Between the primary and the secondary of a 25 kHz transformer, an insulating layer must withstand 2,200 V; 300 transformers are made a year. It goes on the finished primary, which measures 40.7 × 68.2 mm outside with 6.6 mm corner radii and fills the 88.5 mm between the bobbin's cheeks, with its leads leaving through a cheek. The secondary, 8.5 mm thick, is then wound over the layer from 20 mm inside one cheek to 20 mm inside the other, that 20 mm has to count in full as creepage, and the cheeks' rims stand 14.2 mm above the primary.

The layer has two jobs: to insulate through its thickness, and to keep the surface path between the windings long. I wind it from insulating sheet directly on the primary. It then follows the 6.6 mm corners without a tool and gives the secondary a firm base.

It runs the full 88.5 mm from cheek to cheek. If it stopped earlier, the primary would lie bare beside the secondary and part of the 20 mm would be lost. As built, the path from the secondary is 20 mm along the surface and 1.5 mm down the layer's end, 21.5 mm in all.

The layer is 1.5 mm thick, so the field through it is 2,200 / 1.5 = 1.5 kV/mm. With the 8.5 mm secondary on top, the coil still ends 4.2 mm below the cheeks' rims.

It has no opening anywhere, because the primary's leads go out through the cheek and not through the layer.

The part in build123d (millimetres):

```python
"""Winding barrier."""

from build123d import *

CORE_DEPTH = 55
FERRITE_LEG = 27.5
FERRITE_WINDOW = (22.8, 47)
STEEL_WINDOW = (20, 60)
BOBBIN_T = 2
BOBBIN_PLAY, END_PLAY = 0.6, 1.5  # sintered cores scatter by 2%
PRIMARY_T = 4
BARRIER_T = 1.5
FORMER = BOBBIN_PLAY + BOBBIN_T
FERRITE_COIL_L, STEEL_COIL_L = (window - END_PLAY - 2 * BOBBIN_T for window in (2 * FERRITE_WINDOW[1], STEEL_WINDOW[1]))


def round_leg(leg, build):
    """The outline that lies this far outside a core's middle leg."""
    with BuildSketch() as outline:
        RectangleRounded(leg + 2 * build, CORE_DEPTH + 2 * build, build)
    return outline.sketch


leg = FERRITE_LEG
under = PRIMARY_T
t = BARRIER_T
length = FERRITE_COIL_L

with BuildPart() as coil:
    with BuildSketch():
        add(round_leg(leg, FORMER + under + t))
        add(round_leg(leg, FORMER + under), mode=Mode.SUBTRACT)
    extrude(amount=length / 2, both=True)

result = coil.part
```
